- Lets an operator read a display through the closed control door of an industrial vehicle.
- The door is 6 mm steel sheet with a window 260 mm wide and 238 mm high. Datum: the window's centre.
- The pane lies on the door's outer face. Other fittings begin 171 mm to the left and 201 mm to the right; the door ends 175 mm above and below.
- Fixing may use M4 threads in the door.
- Splashing water must stay out; a bed of sealant is allowed.
- Temperature may differ from that at fitting by 20 K either way.
- Knocks from tools and elbows; no glass splinters.
- Replaceable from outside. 12 a year.

Clear acrylic, 4 mm thick, doesn't splinter like glass and is cut from sheet with no tooling. The pane is 302 × 280 mm with 5 mm corners, so it laps the door by 21 mm on every side. That is room for the sealant and for a row of screws 12 mm outside the window.

Ten M4 screws hold it, four along the top, four along the bottom and one halfway up each side, to press the sealant evenly.

Acrylic grows more than steel. At a corner screw, 193 mm from the centre, 20 K makes a difference of 193 × 58 × 10⁻⁶ × 20 = 0.22 mm. The holes are 4.5 mm wide and give 0.25 mm, so the screws don't crack the corners. Their centres stay 9 mm inside the edge.

The part in CadQuery (millimetres):

```python
"""Door pane. The origin lies on the door's outer face, 380 mm below the window's centre; y points up and z outward."""

import cadquery as cq


def both(*values):
    return sorted({sign * v for v in values for sign in (-1, 1)})


FREE = {3: 3.4, 4: 4.5, 5: 5.5, 6: 6.6, 8: 9, 10: 11, 12: 13.5, 16: 17.5, 20: 22}  # ISO 273 medium
DOOR_Z = 380
PANE = (302, 280)
PANE_T = 4
PANE_SCREWS = [(x, DOOR_Z + dz) for x in both(47, 142) for dz in both(131)] + [(x, DOOR_Z) for x in both(142)]

holes = cq.Workplane("XY").pushPoints(PANE_SCREWS).circle(FREE[4] / 2).extrude(PANE_T)

glass = (
    cq.Workplane("XY", origin=(0, DOOR_Z, 0))
    .rect(*PANE)
    .extrude(PANE_T)
    .edges("|Z")
    .fillet(5)
    .cut(holes)
)

result = glass
```
